- Closes a server's slot opening and ties a two-port PCIe card to the chassis.
- Datum: x = 0 at the card's contact tips, negative away from the slot; y = 0 at the board's end, positive inward; z = 0 at the board's underside.
- Chassis: standard full-height PCIe, 0.86 thick; outer face y = -1.90, from the flange's seat at x = -104.86 to 15.16, z -1.27 to 17.15; flange 11.43 outward.
- Board, 1.57 thick: screw holes at x = -64.4 and -9.35, y = 7.5, for #4-40.
- Two port shells, 15.04 x 9.45, centred at x = -51.7 and -28.2, z = 7.08. Spring fingers round them stand 0.9 proud and want 0.3 of press. A latch 5.2 wide dips 0.7 below each.
- Lamps behind x = -41.6, -38.4, -18.1, -14.9, z = 2.8.
- A 90 N module pull puts 69 N on one screw; the chassis backs the face.
- Dry indoor air; 100,000 a year. It must come off with a screwdriver.

The chassis fixes the outline and thickness, so the work lies in the openings and the hold on the board. Mild steel from a progressive die gives every fold in one tool. Nickel plating keeps the window edges conductive for the spring fingers.

Each window is 16.24 x 10.65 mm, 0.6 mm clear of the shell, which presses the fingers by 0.3. The latch dips 0.7, so a notch 0.3 deep under each window gives it room. Lamp holes are 2 mm.

Two tabs fold in under the board. Plain sheet would hold only 0.86 / 0.635 = 1.4 turns of thread, so collars drawn 0.9 mm down bring it to 2.8. At the threaded hole, 69 N on (7.95 - 2.85) x 0.86 mm is only 16 MPa.

The windows leave 4.7 mm of face on one side and down to 0.9 mm on the other. A lip 76 mm long, folded inward along the wider side, stiffens it. Reliefs beside lip and tabs keep the bends from tearing.

The part in FreeCAD (millimetres):

```python
"""Bracket."""

import FreeCAD as App
import Part
from FreeCAD import Vector
from math import radians, sin, tan

BOARD_T = 1.57
KEY_Y = 57.15
PORTS_X = (-51.7, -28.2)
BORE_W = 14
BORE_H = 8.95
BORE_L = 48.8
CAGE_T = 0.25
CAGE_W, CAGE_H = BORE_W + 2 * CAGE_T, BORE_H + 2 * CAGE_T
REAR_Y = BORE_L + CAGE_T / 2
TILT = 1  # PCI cage: it rises from its rear wall, so that the mouth lies within the PCIe connector opening
MOUTH_Z = REAR_Y * sin(radians(TILT))
FLAP_PLAY = 0.02
FLAP_X = CAGE_W / 2 + FLAP_PLAY + CAGE_T / 2
CREST_Y = 3.7
WINDOW_GAP = 0.6
COLLAR_W = 2 * FLAP_X + CAGE_T
COLLAR_OPEN = 6.4
BRACKET_T, BRACKET_R, BRACKET_L, BRACKET_W = 0.86, 0.5, 120.02, 18.42
FACE_Y, FLANGE_X, TOP_Z = KEY_Y - 59.05, -104.86, 17.15
LOW_Z, MID_Z, TIP_X = TOP_Z - BRACKET_W, TOP_Z - BRACKET_W / 2, FLANGE_X + BRACKET_L
FLANGE_L, FLANGE_Z, NECK_X, CORNER_R = 11.43, (TOP_Z - 21.59, TOP_Z - 2.54), (FLANGE_X + 4.56, FLANGE_X + 3.94), 1.27
SLOT_Y, SLOT_W = FACE_Y - 5.08, 4.42
NOTCH_Y, NOTCH_Z, NOTCH_W = FACE_Y - 7.24, TOP_Z - 12.45, 3.05
WING_Y, WING_SLANT, WING_BEND = NOTCH_Y - 0.5, 35, 14  # the notch's two corners are turned down
TONGUE_X, TONGUE_W, TIP_L, TIP_BEND, TIP_R = FLANGE_X + 112.75, 10.19, 5.07, 5, 1.91
LIP_X, LIP_Y, LIP_RELIEF = (-85.8, -9.8), 1.7, 1.2
TABS_X, TAB_Y, TAB_W, TAB_END = (-64.4, -9.35), 7.5, 7.95, FACE_Y + 12.57
TAB_RELIEF, RELIEF_Z, WAIST_Z = 1.7, 0.9, -0.4  # the edge is set in between the tabs
THREAD_D = 2.845
BOSS_H = 0.9
ROUND_HOLE, ROUND_HOLE_D = (2.2, MID_Z), 5.3
WINDOW, WINDOW_R = (COLLAR_W + 2 * WINDOW_GAP, CAGE_H + 2 * WINDOW_GAP), 0.5
WINDOW_Z = BOARD_T + MOUTH_Z - CREST_Y * sin(radians(TILT)) + CAGE_H / 2
LATCH_NOTCH = (COLLAR_OPEN, 0.3)  # room and stop for the tongue under each window
LAMPS_X, LAMP_Z, LAMP_D = [port + d for port in PORTS_X for d in (10.1, 13.3)], 2.8, 2

XY = App.Rotation()
XZ = App.Rotation(Vector(1, 0, 0), Vector(0, 0, 1), Vector(0, -1, 0))
YZ = App.Rotation(Vector(0, 1, 0), Vector(0, 0, 1), Vector(1, 0, 0))


def bent(path, t, r):
    """Section of a strip of thickness t along its middle line, with inside radius r at each bend."""
    points = [Vector(*p) for p in path]
    normals = [Vector(a.y - b.y, b.x - a.x).normalize() for a, b in zip(points, points[1:])]
    corners = []
    for side in (1, -1):
        line = []
        for p, n, m in zip(points, normals[:1] + normals, normals + normals[-1:]):
            corner = p + (n + m) * (side * t / 2 / (1 + n.dot(m)))
            inside = side * n.cross(m).z > 0
            line.append((corner.x, corner.y, r if inside else r + t))
        line[0], line[-1] = line[0][:2], line[-1][:2]
        corners += line[::side]
    return rounded(corners)


def block(x, y, z):
    """A box between two values on each axis."""
    return Part.makeBox(x[1] - x[0], y[1] - y[0], z[1] - z[0], Vector(x[0], y[0], z[0]))


def rounded(corners):
    """A face from corners (u, v) or (u, v, radius)."""
    points = [Vector(*c[:2]) for c in corners]
    arcs = []
    for c, p, before, after in zip(corners, points, points[-1:] + points[:-1], points[1:] + points[:1]):
        a, b = (before - p).normalize(), (after - p).normalize()
        half = a.getAngle(b) / 2
        radius = c[2] if len(c) == 3 else 0
        reach = radius / tan(half)
        middle = p + (a + b).normalize() * (radius / sin(half) - radius)
        arcs.append((p + a * reach, middle, p + b * reach))
    edges = []
    for c, arc, following in zip(corners, arcs, arcs[1:] + arcs[:1]):
        if len(c) == 3:
            edges.append(Part.Arc(*arc).toShape())
        edges.append(Part.LineSegment(arc[2], following[0]).toShape())
    return Part.Face(Part.Wire(edges))


def slot(u, v, end, width):
    """A face that runs from v to a round end centred on (u, end)."""
    bulge = width / 2 if end > v else -width / 2
    a, b = Vector(u - width / 2, end), Vector(u + width / 2, end)
    c, d = Vector(u + width / 2, v), Vector(u - width / 2, v)
    curves = [Part.Arc(a, Vector(u, end + bulge), b), Part.LineSegment(b, c), Part.LineSegment(c, d), Part.LineSegment(d, a)]
    return Part.Face(Part.Wire([curve.toShape() for curve in curves]))


def prism(face, rotation, origin, direction):
    """A flat face set in its plane and extruded."""
    face.Placement = App.Placement(origin, rotation)
    return face.extrude(direction)


def round_end(shape, y):
    """Round the corners of the sheet's end at y."""
    edges = [e for e in shape.Edges if abs(e.CenterOfMass.y - y) < 1e-5 and abs(e.Length - BRACKET_T) < 1e-5]
    return shape.makeFillet(CORNER_R, edges)


def bracket_outline():
    """The face as seen from outside, without its reliefs."""
    taper, neck = (BRACKET_W - TONGUE_W) / 2, TOP_Z - FLANGE_Z[1]
    return [(FLANGE_X - BRACKET_T, FLANGE_Z[0]), (NECK_X[0] - LOW_Z + FLANGE_Z[0], FLANGE_Z[0]), (NECK_X[0], LOW_Z, BRACKET_R),
            (TONGUE_X - taper, LOW_Z, BRACKET_R), (TONGUE_X, LOW_Z + taper, BRACKET_R), (TIP_X, LOW_Z + taper, TIP_R),
            (TIP_X, TOP_Z - taper, TIP_R), (TONGUE_X, TOP_Z - taper, BRACKET_R), (TONGUE_X - taper, TOP_Z, BRACKET_R),
            (NECK_X[1] + neck, TOP_Z, BRACKET_R), (NECK_X[1], FLANGE_Z[1], BRACKET_R), (FLANGE_X - BRACKET_T, FLANGE_Z[1])]


def wing_line(side):
    """The slanted line (y, z) about which one corner of the flange's notch is turned down."""
    z, end_y = NOTCH_Z + side * NOTCH_W / 2, FACE_Y - FLANGE_L
    return (WING_Y, z), (end_y, z + side * (WING_Y - end_y) * tan(radians(WING_SLANT)))


def port_window(x):
    """Corners (x, z, radius) of one port's window, with its notch."""
    (w, h), (notch_w, notch_h) = WINDOW, LATCH_NOTCH
    low = WINDOW_Z - h / 2
    half = [(notch_w / 2 - notch_h, low - notch_h), (notch_w / 2, low), (w / 2, low), (w / 2, low + h)]
    return [(x + side * u, z, WINDOW_R) for side in (1, -1) for u, z in half[::side]]


t, r = BRACKET_T, BRACKET_R
mid_y, end_y, through = FACE_Y + t / 2, FACE_Y - FLANGE_L, (FACE_Y - 1, FACE_Y + 1)
lip_z = TOP_Z - t - r

# flange, face and tongue
path = [(FLANGE_X - t / 2, end_y), (FLANGE_X - t / 2, mid_y), (TIP_X - TIP_L, mid_y), (TIP_X + 1, mid_y - (TIP_L + 1) * tan(radians(TIP_BEND)))]
outline = prism(rounded(bracket_outline()), XZ, Vector(0, -2 * FLANGE_L, 0), Vector(0, 4 * FLANGE_L, 0))
bracket = prism(bent(path, t, r), XY, Vector(0, 0, -BRACKET_W), Vector(0, 0, 2 * BRACKET_W)).common(outline)
bracket = round_end(bracket, end_y)

# chassis screw's slot and locating notch
screw_slot = prism(slot(SLOT_Y, FLANGE_Z[0] - 1, LOW_Z, SLOT_W), YZ, Vector(FLANGE_X - t, 0, 0), Vector(t, 0, 0))
low, high = NOTCH_Z - NOTCH_W / 2, NOTCH_Z + NOTCH_W / 2
notch = prism(
    rounded([(end_y - 1, low), (NOTCH_Y, low, r), (NOTCH_Y, high, r), (end_y - 1, high)]),
    YZ, Vector(FLANGE_X - t, 0, 0), Vector(t, 0, 0),
)
bracket = bracket.cut(screw_slot).cut(notch)

for side in (-1, 1):
    root, tip = wing_line(side)
    corner = prism(rounded([root, tip, (end_y, root[1])]), YZ, Vector(FLANGE_X - 2 * t, 0, 0), Vector(4 * t, 0, 0))
    along = (Vector(0, tip[0] - root[0], tip[1] - root[1]) * side).normalize()
    plane = App.Rotation(Vector(1, 0, 0).cross(along), Vector(1, 0, 0), along)
    path = [(-1, 0), (0, 0), (3, 3 * tan(radians(WING_BEND)))]
    start = Vector(FLANGE_X - t / 2, *root) - along * FLANGE_L
    wing = prism(bent(path, t, r), plane, start, along * (2 * FLANGE_L)).common(corner)
    bracket = bracket.cut(corner).fuse(wing)

# stiffening lip and screw tabs
path = [(mid_y, lip_z - t), (mid_y, TOP_Z - t / 2), (LIP_Y, TOP_Z - t / 2)]
lip = prism(bent(path, t, r), YZ, Vector(LIP_X[0], 0, 0), Vector(LIP_X[1] - LIP_X[0], 0, 0))
bracket = bracket.cut(block(LIP_X, through, (lip_z, TOP_Z))).fuse(lip)
bracket = bracket.cut(block(TABS_X, through, (LOW_Z, WAIST_Z)))
for x in TABS_X:
    path = [(mid_y, r + t), (mid_y, -t / 2), (TAB_END, -t / 2)]
    tab = prism(bent(path, t, r), YZ, Vector(x - TAB_W / 2, 0, 0), Vector(TAB_W, 0, 0))
    tab = round_end(tab, TAB_END)
    boss = Part.makeCylinder((THREAD_D + t) / 2, BOSS_H, Vector(x, TAB_Y, -t - BOSS_H))
    thread = Part.makeCylinder(THREAD_D / 2, BOSS_H + t, Vector(x, TAB_Y, -t - BOSS_H))
    bracket = bracket.cut(block((x - TAB_W / 2, x + TAB_W / 2), through, (LOW_Z, r)))
    bracket = bracket.fuse(tab).fuse(boss).cut(thread)
bracket = bracket.removeSplitter()

faces = [rounded(port_window(x)) for x in PORTS_X]
# bend reliefs
faces += [slot(x, TOP_Z + 1, lip_z, LIP_RELIEF) for x in (LIP_X[0] - LIP_RELIEF / 2, LIP_X[1] + LIP_RELIEF / 2)]
faces += [slot(tab_x + side * (TAB_W + TAB_RELIEF) / 2, LOW_Z - 1, RELIEF_Z - TAB_RELIEF / 2, TAB_RELIEF)
          for tab_x in TABS_X for side in (-1, 1)]
openings = [prism(face, XZ, Vector(0, FACE_Y, 0), Vector(0, t, 0)) for face in faces]
openings += [Part.makeCylinder(LAMP_D / 2, t, Vector(x, FACE_Y, LAMP_Z), Vector(0, 1, 0)) for x in LAMPS_X]
openings.append(Part.makeCylinder(ROUND_HOLE_D / 2, t, Vector(ROUND_HOLE[0], FACE_Y, ROUND_HOLE[1]), Vector(0, 1, 0)))
for opening in openings:
    bracket = bracket.cut(opening)

result = bracket.removeSplitter()
Part.show(result)
```
